- Holds one battery socket upright beside the battery bay of a drone, where a hand reaches it through the top hatch.
- Two per aircraft, left and right, 400 a year.
- Datum: x outward from the centre plane, y aft from the middle of the four lift rotors, z up from the ground.
- Inboard support: top edge of a 3 mm wall, x 48 to 51, at z 312.
- Outboard support: the fuselage shell, its inner face at about x 105.
- Socket: centred on x 64, y -148. Its body, 18 x 36 mm with 2 mm corners, comes up from below. A flange 22 x 56 mm stays underneath, with two M3 threads 24 mm either side of the centre along y.
- Load: 100 N by hand, down when plugging and up when unplugging.

The plug is pushed and pulled with 100 N, so the shelf has to bridge the gap between wall and shell without relying on the socket for stiffness. It rests on the wall's top edge and reaches the shell, whose curve its outer edge follows.

The weakest section runs through the opening and both screw holes, where 19 mm of the 62 mm length remains. The load stands 14.5 mm from the wall, which gives 1.07 N m. On 4 mm plywood that is 21 MPa, which birch ply carries along its face grain, where it is good for about 65 MPa; at 3 mm it would be 38 MPa. Across the grain, three-ply of 4 mm is good for only about 11 MPa, so the face grain must run from wall to shell, and the cutting drawing must say so.

Pulling up loads the glue on the wall at 74 / (62 x 3) = 0.4 MPa, and the shell takes the other 26 N. The opening has 0.2 mm of play, and the 3.4 mm holes let the socket settle. A flat laser-cut piece serves both sides when turned over.

The part in build123d (millimetres):

```python
"""Socket shelf, as it lies on the left. Its z 0 is the middle of its thickness, 314 above the ground."""

import math
from functools import cache
from build123d import *

GLUE = 0.2  # bond line between a skin and what it covers
PLY, PLY_THICK = 3, 4  # light and loaded plywood
TAB_PLAY = 0.2
SKIRT, SEAM_DRAFT = 3, 0.025  # how far a form tool runs on past the rim; the fuselage's slope beside its seam
HULL = ((-470, 21.5, 273.5, 316.5, 295, 2, 2), (-453, 30, 265, 325, 295, 2, 2), (-440, 36.5, 258.5, 331.5, 295, 2, 2),
        (-400, 55, 244, 351, 297, 2.3, 2.3), (-338, 77, 231, 374, 302, 2.6, 2.6), (-250, 97, 220, 398, 311, 2.7, 2.9),
        (-110, 109, 214, 417, 323, 2.8, 3.2), (20, 109, 213, 420, 325, 2.8, 3.2), (130, 103, 216, 410, 324, 2.8, 3.1),
        (255, 92, 222, 392, 318, 2.8, 3), (490, 67, 238, 359, 302, 2.7, 2.7), (750, 38, 258, 327, 293, 2.4, 2.4),
        (850, 28, 267, 320, 294, 2.2, 2.2), (965, 16, 280, 314, 297, 2, 2))
WALL = 1.5
CHEEK_X, CHEEK_TOP = 49.5, 312
SOCKET_AT = (64, -148)
SOCKET = (18, 36)
SOCKET_SCREWS = ((0, -24), (0, 24))
SOCKET_SHELF = 62


def sin(degrees):
    return math.sin(math.radians(degrees))


def cos(degrees):
    return math.cos(math.radians(degrees))


def outline(body, plane):
    """The body's section in that plane, laid flat."""
    cut = body.intersect(Face.make_rect(4000, 4000, plane))
    return plane.to_local_coords(max(cut.faces(), key=lambda face: face.area))


def between(rows, at):
    """The row at any station, on smooth curves through the given rows."""
    k = min(max(sum(row[0] <= at for row in rows) - 1, 0), len(rows) - 2)
    step = rows[k + 1][0] - rows[k][0]
    t = (at - rows[k][0]) / step

    def slope(i, n):
        spans = [(b[0] - a[0], (b[n] - a[n]) / (b[0] - a[0])) for a, b in zip(rows[max(i - 1, 0):i + 1], rows[max(i, 1):i + 2])]
        (h0, m0), (h1, m1) = spans[0], spans[-1]
        return (m0 * h1 + m1 * h0) / (h0 + h1)

    return [(1 + 2 * t) * (1 - t) ** 2 * rows[k][n] + t * t * (3 - 2 * t) * rows[k + 1][n] + step * t * (1 - t) * ((1 - t) * slope(k, n) - t * slope(k + 1, n)) for n in range(1, len(rows[0]))]


def girth(rows, y, angle, wall=0):
    """A point of a lofted body, or wall inside it: angle is 0 on top, 90 at the widest line, 180 underneath."""
    row, ahead = between(rows, y), between(rows, y + 1)
    half, bottom, top = (row[n] + way * wall * math.hypot(1, ahead[n] - row[n]) for n, way in enumerate((-1, 1, -1)))
    height, full = (top - row[3], row[4]) if angle <= 90 else (row[3] - bottom, row[5])
    reach = (abs(sin(angle)) ** full + abs(cos(angle)) ** full) ** (-1 / full)
    x = half * sin(angle) * reach
    return Vector(x, y, row[3] + height * cos(angle) * reach - SEAM_DRAFT * abs(x) * cos(angle) ** 9)


def shut(edge, *points):
    """The edge, closed through the points."""
    return Wire([edge, *Wire.make_polygon([edge @ 1, *points, edge @ 0], close=False).edges()])


@cache
def hull_body(wall=0, whole=True):
    """The plain fuselage, or the room wall inside it; if not whole, its left half with a skirt."""
    sections, count, ends = [], 32, (HULL[0][0], HULL[-1][0])
    for k in range(count + 1):
        y = ends[0] + (ends[1] - ends[0]) * (k / count) ** 1.25
        points = [girth(HULL, y, angle, wall) for angle in range(0, 181, 15)]
        pace = (points[1] - points[0]).length
        flank = Edge.make_spline(points, [Vector(way * pace, 0, -1.2 * SEAM_DRAFT * pace) for way in (1, -1)], parameters=list(range(13)), scale=False)
        past = SKIRT + wall
        sections.append(Wire([flank, flank.mirror(Plane.YZ)]) if whole else shut(flank, points[-1] + (-past, 0, -0.15), points[0] + (-past, 0, 0.15)))
    return Solid.make_loft(sections)


LINING = WALL + GLUE  # the shelf ends this far inside the fuselage's outer surface


def pierce(rounds=(), windows=(), corner=2):
    """Takes round holes (place, d) and windows (place, size) out of the sketch in hand."""
    for at, d in rounds:
        add(Pos(*at) * Face(Wire.make_circle(d / 2)), mode=Mode.SUBTRACT)
    for at, size in windows:
        window = Face.make_rect(*size)
        add(Pos(*at) * (window.fillet_2d(corner, window.vertices()) if corner else window), mode=Mode.SUBTRACT)


x, y = SOCKET_AT
with BuildPart() as shelf:
    with BuildSketch():
        add(outline(hull_body(LINING), Plane.XY.offset(CHEEK_TOP)))
        with Locations((CHEEK_X - PLY / 2 + 50, y)):
            Rectangle(100, SOCKET_SHELF, mode=Mode.INTERSECT)
        pierce([((x + i, y + j), 3.4) for i, j in SOCKET_SCREWS], [(SOCKET_AT, [size + TAB_PLAY for size in SOCKET])])
    extrude(amount=PLY_THICK / 2, both=True)

result = shelf.part
```
